Lower half of a table unit that pumps air for a hand exercise glove; 20,000 a year. Datum: on the table under the unit's middle, x right, y rear, z up, in mm.

- Cover: seam at z 22, 170 x 142, corners R22, walls 2.8, outer skin 1.3 at the joint. Its screw posts end at (±68, 54, 32) and (±68, -54, 29).
- Port block: screws (±33, -60), underside z 13. Five 9 mm collars pass the front at 11.5 pitch, z 14; 50 N push.
- Eight valves, 11 wide, x -63 to 28, undersides z 5.8; coils y -34 to -14. Screws at x -73 and 38: clamp bar y -22, z 20.8; manifold y 11, z 11.3.
- Pump cradle 29.3 x 60.5 at (57, -8.25), underside z 5.1; screws y -43.5 and 26, z 16.7, with washers over soft ears 11 wide, z 15.1 to 17.1. A 2.5 mm cable tie round it at y -3 stands 1 mm out of each side, down to z 5.5.
- Circuit board: screws (±50, 33.5 and 60.5), z 9.8.
- Rear power plug, 12 across: x -32, z 17.9.
- Feet 3 high. Air must enter and leave, through a filter and a muffler at x -63 and -50, y -47.5 to -34.5. A buzzer inside must be heard.

Many fixing points at many heights, 20,000 times a year, call for one injection moulding, in ABS. It parts at the seam. Only the five port holes, 9.4 mm wide, need a slide; the plug's notch is open to the seam, so the mould halves form it.

Walls are 2.8 mm. The cradle has to stand at z 5.1 while the floor's top is at 5.8, so it sits in a 0.7 mm recess that leaves 2.1 mm of floor. A 2 mm lip enters the cover.

Bosses rise from the floor to each given height. The case screws come from below, up wells inside four towers, and clamp 2 mm of plastic under their heads. The wells also keep the towers from being solid lumps that would sink.

Ribs 3 mm high stand between the valves with 0.2 mm to spare on each side, and stops stand behind the coils. Two groups of seven slots in the floor let air in and out, and let the buzzer be heard.

The model, in CadQuery:

```python
"""Base."""

import math
import cadquery as cq

DRAFT = 1
BARB_L = 6
DIGITS = ["thumb", "index", "middle", "ring", "little"]
CASE_L, CASE_W, CASE_R, WALL = 170, 142, 22, 2.8
FOOT_H = 3
SEAM_Z = 22
BASE_TAPER, BASE_EDGE_R, LIP_H = 4.5, 4, 2
FLOOR_Z = FOOT_H + WALL
CASE_SCREWS = [(x * 68, y * 54) for x in (-1, 1) for y in (-1, 1)]
SCREW_D = 2.9
SMALL_SCREW_D = 2.2
EAR_T = 2
PILOT_L = 11.5  # of the deepest screw hole in the base
POSTS = [(x, y, 32 if y > 0 else 29) for x, y in CASE_SCREWS]  # meet the base's towers; turned round, the cover stands 3 proud
VENTS = [(-44, -46), (20, 24)]  # slots in the floor
PORT_PITCH, PORT_Y, PORT_Z = 11.5, -64.5, 14
COLLAR_D = 9
PORT_WEB = 9
PORT_EAR_X = 33
CHANNELS = len(DIGITS)
BOARD_T = 1.6
VALVE_W = 11
VALVE_H = 13
COIL_L = 20
HEAD_L = 8
VALVE_PITCH = 13
VALVE_X = [-63 + VALVE_PITCH * k for k in range(CHANNELS + 3)]  # suction, pressure, release, then one for each digit
VALVE_Y, VALVE_Z = -6, FLOOR_Z + VALVE_H / 2  # the front of their heads, and their axis
PAD_T = 3
BAR_Y = VALVE_Y - HEAD_L - 8
BAR_Z = FLOOR_Z + VALVE_H + PAD_T - 1
RACK_X = (VALVE_X[0] - 10, VALVE_X[-1] + 10)  # screws of the valve bar and of the manifold
MANIFOLD_Y = VALVE_Y + 2 * BARB_L + 1
MANIFOLD_D = 8
MANIFOLD_X = sum(RACK_X) / 2
PUMP_L = 51
PUMP_W = 24.3
PUMP_TAG = 4
CRADLE_WALL, CRADLE_H, CRADLE_EAR, CRADLE_EAR_W = 2.5, 12, 5, 11
CRADLE_L = PUMP_L + PUMP_TAG + 0.5  # inside
CRADLE_Z, CRADLE_PLAY = FLOOR_Z - 0.7, 0.4  # it stands in a recess of the floor, with this play all round
TIE_W = 2.5
TIE_T = 1
TIE_Y = 33
PUMP_AT = (57, -36, CRADLE_Z + CRADLE_WALL)  # the middle of the pump's front edge, on its underside
CRADLE_SCREWS = (-CRADLE_WALL - CRADLE_EAR, PUMP_L + PUMP_TAG + CRADLE_WALL + CRADLE_EAR - 0.5)  # along the pump
MAIN_AT = (0, 47, FLOOR_Z + 4)
MAIN_SCREWS = [(x * 50, y * 13.5) for x in (-1, 1) for y in (-1, 1)]
JACK_X = -32
DC_SOCKET_AXIS = 6.5
JACK_Z = MAIN_AT[2] + BOARD_T + DC_SOCKET_AXIS
PLUG_WAY, SHUT_OFF = 13, 5  # through base and cover, for plugs up to 12 across, and the lean of its sides


def rounded_rect(length, width, radius):
    return cq.Sketch().rect(length, width).vertices().fillet(radius)


def rim_line(inset):
    return rounded_rect(CASE_L - 2 * inset, CASE_W - 2 * inset, CASE_R - inset)


def tray(inset):
    """The base's outer body, or what lies this far inside it."""
    levels = ((FOOT_H + inset, BASE_TAPER + 0.75 * inset), (SEAM_Z - LIP_H, inset + 0.05), (SEAM_Z, inset))
    sections = [rim_line(back).moved(cq.Location((0, 0, z))) for z, back in levels]
    return (
        cq.Workplane("XY")
        .placeSketch(*sections)
        .loft(ruled=True)
        .faces("<Z")
        .edges()
        .fillet(BASE_EDGE_R - inset)
    )


def cone(x, y, z, r1, r2, height):
    return cq.Workplane(obj=cq.Solid.makeCone(r1, r2, height, cq.Vector(x, y, z)))


def boss(place, height, screw):
    """A screw boss with draft, whose face lies at this place and which reaches down by this height."""
    x, y, z = place
    return cone(x, y, z - height, 1.05 * screw + height * math.tan(math.radians(0.6)), 1.05 * screw, height)


def pilot(place, depth, screw):
    """Its cored hole, with a lead-in."""
    r = 0.4 * screw
    return (
        cq.Workplane("XZ", origin=place)
        .polyline([(0, 0), (r + 0.4, 0), (r, -0.4), (r - 0.009 * depth, -depth), (0, -depth)])
        .close()
        .revolve(360, (0, 0, 0), (0, 1, 0))
    )


def screw_wells():
    """The hollows under the base in which the case screws sit, and the blind ones that core the valve bar's tall bosses"""
    wells = [cone(x, y, FOOT_H, 3.8, 3.3, z - EAR_T - FOOT_H) for x, y, z in POSTS]
    return wells + [cone(x, BAR_Y, FOOT_H, 1.6, 1.4, BAR_Z - PILOT_L - 1.5 - FOOT_H) for x in RACK_X]


def port_holes(reach):
    """The five ports' holes in the front wall."""
    return (
        cq.Workplane("XZ", origin=(0, PORT_Y + 1, PORT_Z))
        .rarray(PORT_PITCH, 1, 5, 1)
        .circle(COLLAR_D / 2 + 0.2)
        .extrude(reach)
    )


def plug_notch(reach=1):
    """The way for the power plug, out to this far behind the rear wall: its part in the base, open to the seam"""
    half, seam, floor = PLUG_WAY / 2, SEAM_Z - JACK_Z, -(PLUG_WAY / 2 + 0.5)
    mouth, radius = seam + 2 * LIP_H, 4
    wide = half + (mouth - floor) * math.tan(math.radians(SHUT_OFF))
    return (
        cq.Workplane("XZ", origin=(MAIN_AT[0] + JACK_X, CASE_W / 2 + reach, JACK_Z))
        .polyline([(-wide, mouth), (-half, floor), (half, floor), (wide, mouth)])
        .close()
        .extrude(reach + 7)
        .edges("|Y")
        .edges("<Z")
        .fillet(radius)
    )


PORT_SCREWS = [(way * PORT_EAR_X, PORT_Y + PORT_WEB / 2, PORT_Z - EAR_T / 2) for way in (-1, 1)]
BAR_SCREWS = [(x, BAR_Y, BAR_Z) for x in RACK_X]
MANIFOLD_SCREWS = [(x, MANIFOLD_Y + MANIFOLD_D / 2, VALVE_Z - EAR_T / 2) for x in RACK_X]
PUMP_SCREWS = [(PUMP_AT[0], PUMP_AT[1] + y, CRADLE_Z + CRADLE_H - 0.2 * EAR_T) for y in CRADLE_SCREWS]  # the washer seats on the boss, and squeezes the ear by 20%
BOARD_SCREWS = [(MAIN_AT[0] + x, MAIN_AT[1] + y, MAIN_AT[2]) for x, y in MAIN_SCREWS]

seam = cq.Workplane("XY", origin=(0, 0, SEAM_Z))
lip = seam.placeSketch(rim_line(WALL / 2 + 0.1)).extrude(LIP_H)
mouth = seam.placeSketch(rim_line(WALL)).extrude(LIP_H)
base = tray(0).cut(tray(WALL)).union(lip.cut(mouth))

# Recess for the cradle and its tie, and ribs under its ears
rim = CRADLE_WALL + CRADLE_PLAY
for y, length, width, radius in (
    (CRADLE_L / 2, PUMP_W + 2 * rim, CRADLE_L + 2 * rim, rim),
    (TIE_Y, PUMP_W + 2 * (rim + TIE_T + CRADLE_PLAY), 3 * TIE_W, TIE_T),
):
    base = base.cut(
        cq.Workplane("XY", origin=(PUMP_AT[0], PUMP_AT[1] + y, CRADLE_Z))
        .placeSketch(rounded_rect(length, width, radius))
        .extrude(FLOOR_Z - CRADLE_Z, taper=-DRAFT)
    )
floor = cq.Workplane("XY", origin=(0, 0, FLOOR_Z))
base = base.union(
    floor.pushPoints([place[:2] for place in PUMP_SCREWS])
    .rect(CRADLE_EAR_W, 1.5)
    .extrude(CRADLE_Z + CRADLE_H - EAR_T - FLOOR_Z, taper=DRAFT / 2)
)
for places, screw in ((PORT_SCREWS + BAR_SCREWS + MANIFOLD_SCREWS + PUMP_SCREWS, SCREW_D), (BOARD_SCREWS, SMALL_SCREW_D)):
    for place in places:
        base = base.union(boss(place, place[2] - FLOOR_Z + 0.5, screw))
        base = base.cut(pilot(place, min(place[2] - FOOT_H - 1.4, PILOT_L), screw))

# Ribs between the valves, and stops behind them
base = base.union(
    cq.Workplane("XY", origin=(MANIFOLD_X, VALVE_Y - HEAD_L - COIL_L / 2, FLOOR_Z))
    .rarray(VALVE_PITCH, 1, len(VALVE_X) + 1, 1)
    .rect(VALVE_PITCH - VALVE_W - 0.4, COIL_L - 2)
    .extrude(3, taper=DRAFT)
)
base = base.union(
    cq.Workplane("XY", origin=(0, 0, FLOOR_Z))
    .pushPoints([(x, VALVE_Y - HEAD_L - COIL_L - 1) for x in VALVE_X])
    .rect(8, 1.6)
    .extrude(3, taper=DRAFT)
)

# Towers for the case screws
for x, y, z in POSTS:
    base = base.union(cone(x, y, FLOOR_Z - 0.5, 5.4, 4.9, z - FLOOR_Z + 0.5))
for well in screw_wells():
    base = base.cut(well)
for post in POSTS:
    base = base.cut(cq.Workplane("XY", origin=post).circle(SCREW_D / 2 + 0.15).extrude(-2 * EAR_T))

# Slots for air under the filter and the muffler, and for sound by the buzzer
base = base.cut(
    cq.Workplane("XY", origin=(0, 0, FOOT_H))
    .pushPoints([(x + 5 * k, y) for x, y in VENTS for k in range(-3, 4)])
    .slot2D(12, 2, 90)
    .extrude(WALL)
)
base = base.cut(port_holes(10)).cut(plug_notch())

result = base
```
